Behind the thick, cast front part of a robot fish's back fin, a thin clear trailing part is wanted. Datum: long axis crossing stalk axis; x to the nose, z up, mm.

- The cast root is clear polyurethane, 1 thick, and is poured round the fin. Its rear part runs from x −8 to −10.4, with its underside at z 6.15 and its crest rising from 7.9 to 8.2.
- Below lies the moving rubber tail skin: its back is at z 5.3 at x −10.4, 5.0 at x −12 and 4.8 at x −13.3. It bulges by up to 0.6 when the tail swings, and the fin must not touch it.
- Nothing may stand above z 13.
- Fresh water, towed at up to 0.3 m/s; 10 fins a year.

Cast resin gets heavy and blunt at a trailing edge, so this part is 0.05 mm polyester film (PET), laser cut flat.

A tongue runs 2.8 mm forward into the root, from x −10.4 to −7.6. It is 0.85 mm high at its front and 1.25 mm at its rear, and stays at least 0.8 mm below the crest, so resin closes over it and on both sides. Its lower edge is level with the root's underside.

The free part continues the crest from z 8.2 and curves down to a foot near x −13.3. The foot's line drops from 6.15 to 5.7 towards the rear, following the skin about 0.9 mm above it. A bulge of 0.6 mm therefore still passes. The rear corner has a 0.5 mm radius, so no sharp point faces the rubber.

The model, in build123d:

```python
"""Dorsal fin, drawn flat: x is the brief's x, y is the brief's z, and the film's thickness lies along z."""

import math
from build123d import *

FIN_ROOT_END = -10.4
FIN_ROOT_HEELS = 6.15, -6.45  # underside of the back fin's cast root and top of the belly fin's, both clear of the rubber skin; this fin takes the first
DORSAL_ROOT = [(2, 6), (-1, 6.25), (-3.5, 6.65), (-7.8, 7.9), (FIN_ROOT_END, 8.2)]
FILM = 0.05
DORSAL_FIN_EDGE = [DORSAL_ROOT[-1], (-12.3, 7.9), (-13.5, 6.8), (-13.3, 5.7)]
FIN_CORNER = 0.5
FIN_TONGUE_X, FIN_TONGUE_INSET = -7.6, (1.2, 0.8)  # in the fin roots


def corners(sketch, points):
    """The sketch's vertices at these points."""
    return [v for v in sketch.vertices() if any(math.dist((v.X, v.Y), point) < 1e-6 for point in points)]


edge = DORSAL_FIN_EDGE
heel = FIN_ROOT_HEELS[0]

tongue = [(x, edge[0][1] - math.copysign(inset, heel)) for x, inset in zip((FIN_TONGUE_X, FIN_ROOT_END), FIN_TONGUE_INSET)]
with BuildPart() as fin:
    with BuildSketch() as outline:
        with BuildLine():
            Spline(*edge)
            Polyline(edge[-1], (FIN_ROOT_END, heel), (FIN_TONGUE_X, heel), *tongue, edge[0])
        make_face()
        fillet(corners(outline, edge[-1:]), FIN_CORNER)
    extrude(amount=FILM, dir=(0, 0, 1))

result = fin.part
```
